A camera looks down into the mouth of a can to see that it stands the right way up. It needs a support from a vertical steel rod, 12 mm in diameter.

From the rod's axis, the can stands 138 mm to the front and 35 mm to the right. The camera's optical axis must be vertical and pass within 15 mm of the can's. The camera is 29 mm square, 42 mm high and weighs 150 g. Its left side has two M3 threads, 6 mm deep and 16 mm apart on a horizontal line, centred on the camera. Height on the rod and direction must be adjustable when the machine is set up, then stay put. Handling carriages shake the rod lightly. We make 12 machines a year, each with one camera.

A straight bar is enough, because the camera can hang on its right side and so make up most of the sideways offset. With a 20 mm bar and a 29 mm camera, the optical axis lies 24.5 mm right of the rod. That is 10.5 mm from the can's axis, within the 15 mm allowed.

The bar is sawn from 20 mm square 6061 to 168 mm, then only drilled and tapped. It reaches 15 mm past the rod at one end and 15 mm past the camera's centre at the other. The camera's moment is just 1.5 N × 138 mm = 0.2 N·m.

A 12.2 mm hole slides and turns on the rod. An M6 set screw from the end face locks both settings at once. Two 3.4 mm holes, 16 mm apart, pass through the bar for M3 × 25 screws, which enter the camera by 5 mm.

CAD program (build123d, mm):

```python
"""Camera arm."""

from functools import cache
from build123d import *

def on(side, level, points):
    """Places on the face that looks toward side ("+z", "-y", ...) at that level; a point gives the other two coordinates."""
    k = "xyz".index(side[1])
    normal = [(1 if side[0] == "+" else -1) * (i == k) for i in range(3)]
    return [Location(Plane(origin=(*p[:k], level, *p[k:]), z_dir=normal)) for p in points]


def grid(first, second):
    return [(a, b) for a in first for b in second]


def both(half, middle=0):
    return (middle - half, middle + half)


CLEAR = {3: 3.4, 4: 4.5, 5: 5.5, 6: 6.6, 8: 9, 10: 11}
RODLESS_T = 50
POST = 40
LIFT_Y = 46
ADAPTER_T = 10
BEAM_T = 12
BEAM_Y = LIFT_Y + ADAPTER_T + RODLESS_T
HANDLER_POST_Y = BEAM_Y + BEAM_T + POST / 2
CAMERA_ROD = (12, 186)
CAMERA_ARM = 20
CAMERA_SCREWS = grid(both(8, -HANDLER_POST_Y), [0])
HIGH = (Align.CENTER, Align.CENTER, Align.MAX)
CUT = Mode.SUBTRACT


def box(x, y, z, mode=Mode.ADD):
    """A block; each size is a pair of limits, or a length that is centred on 0."""
    spans = [v if isinstance(v, tuple) else both(v / 2) for v in (x, y, z)]
    with Locations(tuple((a + b) / 2 for a, b in spans)):
        Box(*(abs(b - a) for a, b in spans), mode=mode)


def holes(spots, d, depth):
    with Locations(*spots):
        Cylinder(d / 2, depth, align=HIGH, mode=CUT)


def clear_holes(spots, m, depth):
    holes(spots, CLEAR[m], depth)


CAMERA_ARM_SCREW = on("+y", 15, [(0, 0)])


@cache
def make_camera_arm():
    with BuildPart() as arm:
        box(CAMERA_ARM, (-HANDLER_POST_Y - 15, 15), CAMERA_ARM)
        holes(on("+z", CAMERA_ARM / 2, [(0, 0)]), CAMERA_ROD[0] + 0.2, CAMERA_ARM)
        holes(CAMERA_ARM_SCREW, 6, 15)
        clear_holes(on("-x", -CAMERA_ARM / 2, CAMERA_SCREWS), 3, CAMERA_ARM)
    return arm.part


result = make_camera_arm()
```
